Please design the right wall of a small tracked robot's hull, 2,000 a year. It carries the wheels, a motor and the deck. Positions are (x forward, z above floor) in mm.

- M6 axles: (-84, 24.2), (-2, 24.2), (88, 24.2), (116.5, 58), and one that slides at x = -20 from z = 70 to 97.
- Motor inside at (-114, 63.5): 7 mm boss, 2.5 high, and two M3 holes 17 apart, one above the other.
- Cross plates inside, M3 screws from outside: (40, 81.9), (66, 81.9), (93.2, 74.4), (102.1, 64.9), (56, 55.6), (86, 55.6), (-146.6, 72.8), (-132.4, 70.9).
- Deck underside at z = 118.5. Its M3 screws come down at x = -119 and 6, 11.5 inboard of your outer face, where no spanner reaches.

A wheel may carry 29.4 N, 28 mm outside the plate. Chair legs will scrape it.

The wheel load bends the wall with 29.4 x 28 = 823 N mm. I keep a 17 mm wide boss round the low axles. The 6.4 mm hole leaves 10.6 mm of that width, where 1.52 mm sheet sees 202 MPa, and stainless 304 yields at about 205. The sheet beside the boss helps, but I haven't counted it, so the low axles need a load test. The slot for the sliding axle weakens the sheet there, so that place needs one too. Stainless also doesn't rust where the powder coat gets scraped.

Every interface but the deck lies in one plane, so one laser cut makes them all: 6.4 mm axle holes, a 6.4 mm slot for the sliding axle, 7.4 mm for the motor's boss and 3.4 mm for the M3 screws. Three windows take out weight.

For the deck, the top edge folds inward into a 145 mm rail whose upper face lies at 118.5. It is 17.5 mm wide at its two end tabs, where 4.2 mm holes take pressed-in M3 nuts, and only 8.7 mm between them.

The part in FreeCAD (millimetres):

```python
"""Right side plate. The left plate is drawn first, with X forward, and then mirrored: in the result X points backward,
Y is the height above the floor, and Z runs inward from the outer face."""

import math

import FreeCAD as App
import Part
from FreeCAD import Vector

SIDES = (1, -1)  # left, right
M3_CLEAR = 3.4
M6_CLEAR = 6.4
CUT_PLAY = 0.4  # in laser-cut openings
KNUCKLE_R = 1.8
TREAD_H = 3.4
WHEEL_D = 38
AXLE_Z = WHEEL_D / 2 + KNUCKLE_R + TREAD_H
ROAD_WHEELS = [(x, AXLE_Z) for x in (-84, -2, 88)]
IDLER, SPROCKET = (116.5, 58), (-114, 63.5)
ROLLER_X, ROLLER_SLOT = -20, (70, 97)
BOSS_D = 7
MOTOR_HOLES = 17
SHEET_T, BEND_R = 1.52, 2
FOLD = SHEET_T + BEND_R
HULL_Y = 72  # outer face of a side plate
CLINCH_HOLE = 4.2
DECK_Z, HOOD_Z, BELLY_Z = 120, 91.5, 46
SIDE_TOP = DECK_Z - SHEET_T - FOLD
RAIL_X, RAIL_W, RAIL_TAB_W, RAIL_TAB_L = (-129, 16), 8.7, 17.5, 16  # the flange that carries the deck
AXLE_BOSS_D = 17
SIDE_OUTLINE = [(RAIL_X[1], SIDE_TOP, 0), (RAIL_X[1], 113, 0), (8, 111, 3), (8, 105, 3), (32, HOOD_Z, 4), (90.5, HOOD_Z, 3), (115, 65, 0), (*IDLER, 0),
                (*ROAD_WHEELS[2], 0), (82, 21, 0), (55, 29, 20), (33, 29, 20), (4, 21, 0), (-8, 21, 0), (-33, 29, 20), (-53, 29, 20), (-78, 21, 0), (-90, 19, 0),
                (-153, 51, 5), (-153, 82.5, 3), (-104, 97.5, 1), (-109, 104.5, 1), (-132, 104.5, 3), (-132, 112, 3), (RAIL_X[0], 113.5, 0), (RAIL_X[0], SIDE_TOP, 0)]
SIDE_WINDOWS = [[(-29, 108, 1.5), (-3, 108, 3), (14, 94.5, 1), (-8, 94.5, 2), (-15, 101, 2), (-29, 104, 1.5)],
                [(-68, 71, 4), (-26, 71, 4), (-31, 54, 4), (-72, 54, 4)], [(-10, 71, 4), (30, 71, 4), (26, 54, 4), (-15, 54, 4)]]
SIDE_SPARE_HOLE = (-128, 108.5)
SCREW_DEPTH = 9.6  # of the side screws under a cross plate's outer face
HOOD_HOLES = [(40, SCREW_DEPTH), (66, SCREW_DEPTH)]
NOSE_AT = (104.3, 76.6)
NOSE_SLOPE = 47
NOSE_HOLES = [(-6, SCREW_DEPTH), (7, SCREW_DEPTH)]
BELLY_HOLES = [(56, SCREW_DEPTH), (86, SCREW_DEPTH)]
TAIL_AT = (-152.5, 82)
TAIL_SLOPE = 17
TAIL_HOLES = [(3, 10.5), (16, 16.5)]
DECK_SCREWS = [(x, s * 60.5) for s in SIDES for x in (-119, 6)]


def sheet(edges):
    return Part.Face(Part.Wire(edges)).extrude(Vector(0, 0, SHEET_T))


def profile(corners):
    """A polygon of sheet; a corner's third number is its radius."""
    points = [Vector(c[0], c[1], 0) for c in corners]
    starts, ends, arcs = [], [], []
    for i, (x, y, *radius) in enumerate(corners):
        p = points[i]
        if radius and radius[0]:
            r = radius[0]
            back = (points[i - 1] - p).normalize()
            ahead = (points[(i + 1) % len(points)] - p).normalize()
            half = back.getAngle(ahead) / 2
            start = p + back * (r / math.tan(half))
            end = p + ahead * (r / math.tan(half))
            middle = p + (back + ahead).normalize() * (r / math.sin(half) - r)
            arcs.append(Part.Arc(start, middle, end).toShape())
        else:
            start = end = p
            arcs.append(None)
        starts.append(start)
        ends.append(end)
    edges = []
    for i, arc in enumerate(arcs):
        if arc:
            edges.append(arc)
        edges.append(Part.LineSegment(ends[i], starts[(i + 1) % len(starts)]).toShape())
    return sheet(edges)


def holes(d, spots):
    return [Part.makeCylinder(d / 2, SHEET_T, Vector(x, y, 0)) for x, y in spots]


def slot(a, b, width):
    a, b = Vector(a[0], a[1], 0), Vector(b[0], b[1], 0)
    along = (b - a).normalize() * (width / 2)
    side = Vector(-along.y, along.x, 0)
    return sheet([Part.LineSegment(a - side, b - side).toShape(),
                  Part.Arc(b - side, b + along, b + side).toShape(),
                  Part.LineSegment(b + side, a + side).toShape(),
                  Part.Arc(a + side, a - along, a - side).toShape()])


def turn_y(angle):
    return App.Rotation(Vector(0, 1, 0), angle)


FLIP = App.Rotation(Vector(1, 0, 0), 180)
HOOD_PLACE = App.Placement(Vector(0, 0, HOOD_Z), FLIP)
NOSE_PLACE = App.Placement(Vector(NOSE_AT[0], 0, NOSE_AT[1]), turn_y(NOSE_SLOPE) * FLIP)
BELLY_PLACE = App.Placement(Vector(0, 0, BELLY_Z), App.Rotation())
TAIL_PLACE = App.Placement(Vector(TAIL_AT[0], 0, TAIL_AT[1]), turn_y(-TAIL_SLOPE) * FLIP)
HULL_SCREWS = [(p.x, p.z) for place, spots in ((HOOD_PLACE, HOOD_HOLES), (NOSE_PLACE, NOSE_HOLES), (BELLY_PLACE, BELLY_HOLES), (TAIL_PLACE, TAIL_HOLES))
               for p in (place.multVec(Vector(x, 0, depth)) for x, depth in spots)]


def flange(x0, x1, y, corners, spots):
    """The bend and flange that rise from a plate's edge at y, toward +y; corners and the clinch nuts' spots are (x, height over the plate's outer face)."""
    def on_bend(r, angle):
        return Vector(x0, y + r * math.sin(angle), FOLD - r * math.cos(angle))

    a, b, c = 0, math.pi / 4, math.pi / 2
    section = Part.Wire([Part.Arc(on_bend(FOLD, a), on_bend(FOLD, b), on_bend(FOLD, c)).toShape(),
                         Part.LineSegment(on_bend(FOLD, c), on_bend(BEND_R, c)).toShape(),
                         Part.Arc(on_bend(BEND_R, c), on_bend(BEND_R, b), on_bend(BEND_R, a)).toShape(),
                         Part.LineSegment(on_bend(BEND_R, a), on_bend(FOLD, a)).toShape()])
    bend = Part.Face(section).extrude(Vector(x1 - x0, 0, 0))

    rail = profile([(x0, FOLD), *corners, (x1, FOLD)]).cut(holes(CLINCH_HOLE, spots))
    rail.Placement = App.Placement(Vector(0, y + FOLD, 0), App.Rotation(Vector(1, 0, 0), 90))
    return bend.fuse(rail)


def make_left_side_plate():
    rear, front = RAIL_X
    rail = [(rear, RAIL_TAB_W, 2), (rear + RAIL_TAB_L, RAIL_TAB_W, 2), (rear + RAIL_TAB_L, RAIL_W, 1), (front - RAIL_TAB_L, RAIL_W, 1),
            (front - RAIL_TAB_L, RAIL_TAB_W, 2), (front, RAIL_TAB_W, 2)]
    plate = profile(SIDE_OUTLINE).multiFuse([
        *holes(AXLE_BOSS_D, ROAD_WHEELS[:2]),
        slot(ROAD_WHEELS[2], IDLER, AXLE_BOSS_D),
    ]).removeSplitter()
    plate = plate.cut([
        *(profile(window) for window in SIDE_WINDOWS),
        *holes(M6_CLEAR, [*ROAD_WHEELS, IDLER]),
        slot(*((ROLLER_X, z) for z in ROLLER_SLOT), M6_CLEAR),
        *holes(BOSS_D + CUT_PLAY, [SPROCKET]),
        *holes(M3_CLEAR, [*HULL_SCREWS, SIDE_SPARE_HOLE, *((SPROCKET[0], SPROCKET[1] + s * MOTOR_HOLES / 2) for s in SIDES)]),
    ])
    fold = flange(rear, front, SIDE_TOP, rail, [(x, HULL_Y - y) for x, y in DECK_SCREWS if y > 0])
    return plate.fuse(fold).removeSplitter()


left = make_left_side_plate()
result = left.mirror(Vector(0, 0, 0), Vector(1, 0, 0))
Part.show(result)
```
